The last gear in a combat robot's wheel drive turns the axle with up to 27 N m and at up to 595 rpm, in grease, and takes the shocks that come back from the wheel. It meshes with a pinion of 17 teeth, module 1.25 and 20 degrees, 16 mm wide, on an axis 48.1 mm away; the axle has a 21.97 mm seat, a shoulder 1 mm outward of the pinion's inner end, and a 6 mm wide key, 18 mm long and 2.5 mm proud, that begins 1 mm from the shoulder. Weight is short in this robot, and its two drives need two gears a year.

The axis distance fixes 60 teeth: 1.25 x 77 / 2 = 48.1 mm. Starting at the shoulder, a face of 14 mm leaves the pinion 1 mm over at each end.

The tooth force is 27 / 0.0375 = 720 N, which loads the flanks to about 840 MPa. That needs a hard surface on a tough core, so the gear is 16MnCr5, turned, hobbed and case hardened.

The key needs more length than the teeth do. A hub of 34 mm diameter carries the bore on to 20 mm and covers the whole key. The force on it is 27 / 0.011 = 2.5 kN, over 12 mm of straight flank and 2.5 mm of height: 82 MPa.

A solid disc would waste weight. Six 15 mm holes on a 51 mm circle take out 116 g and still leave almost 3 mm of rim under the tooth roots. The bore slides on the axle, so the gear comes off by hand once the wheel bearing outside it has been drawn off.

CAD program (build123d, mm):

```python
"""Output gear."""

import math
from build123d import *

MODULE, BACKLASH = 1.25, 0.06
OUTPUT_TEETH = 60


def polar(length, angle, start=(0, 0)):
    return start[0] + length * math.cos(math.radians(angle)), start[1] + length * math.sin(math.radians(angle))


LEAD_IN = 0.5
OUTPUT_W = 14
OUTPUT_BORE = 22
OUTPUT_HUB_D = 34
OUTPUT_L = 20
OUTPUT_HOLES = (6, 15, 51)
KEYS = {"pinion": (4, 16, 2.5), "first": (5, 10, 3), "output": (6, 18, 3.5), "hub": (6, 32, 3.5)}  # DIN 6885 A: size, length, depth in the shaft
UP, DOWN = (Align.CENTER, Align.CENTER, Align.MIN), (Align.CENTER, Align.CENTER, Align.MAX)


def bore(d, depth, lead=LEAD_IN):
    """A seat with its lead-in."""
    Cylinder(d / 2, depth, align=DOWN, mode=Mode.SUBTRACT)
    Cone(d / 2 - lead, d / 2 + lead, 2 * lead, align=DOWN, mode=Mode.SUBTRACT)


def from_below(*points):
    return Locations(*[Pos(*p) * Rot(180, 0, 0) for p in points])


def tip_radius(count):
    return MODULE * (count + 2) / 2


def teeth(count):
    """An involute spur gear of 20 degrees, with a tooth on +x."""
    pitch, angle = MODULE * count / 2, math.radians(20)
    base, root, tip = pitch * math.cos(angle), pitch - 1.25 * MODULE, tip_radius(count)
    involute = lambda r: math.tan(a := math.acos(min(base / r, 1))) - a
    half = lambda r: math.degrees((math.pi * MODULE / 2 - BACKLASH) / 2 / pitch + involute(pitch) - involute(r))
    start = max(base, root)
    radii = [start + (tip - start) * k / 4 for k in range(5)]
    step = 360 / count
    with BuildLine() as tooth:
        for way in (-1, 1):
            Spline(*[polar(r, way * half(r)) for r in radii])
            if root < start:
                Line(polar(root, way * half(root)), polar(start, way * half(start)))
        ThreePointArc(polar(tip, -half(tip)), (tip, 0), polar(tip, half(tip)))
        ThreePointArc(polar(root, half(root)), polar(root, step / 2), polar(root, step - half(root)))
    return Face(Wire([edge.rotate(Axis.Z, k * step) for k in range(count) for edge in tooth.edges()]))


def keyway_top(key, d):
    size, _, depth = KEYS[key]
    return d / 2 - depth + size + 0.3


def keyway(key, d, length):
    """The broached keyway of a hub, on +x."""
    Box(keyway_top(key, d), KEYS[key][0], length, align=(Align.MIN, Align.CENTER, Align.MIN), mode=Mode.SUBTRACT)


count = OUTPUT_TEETH
width = OUTPUT_W
key = "output"
d = OUTPUT_BORE
holes = OUTPUT_HOLES
hub = (OUTPUT_HUB_D, OUTPUT_L)

length = hub[1] if hub else width
with BuildPart() as gear:
    extrude(teeth(count), amount=width, dir=(0, 0, 1))
    if hub:
        Cylinder(hub[0] / 2, length, align=UP)
    with Locations((0, 0, length)):
        bore(d, length)
    with from_below((0, 0)):
        bore(d, length)
    keyway(key, d, length)
    if holes:
        with PolarLocations(holes[2] / 2, holes[0], 180 / holes[0]):
            Hole(holes[1] / 2)

result = gear.part
```
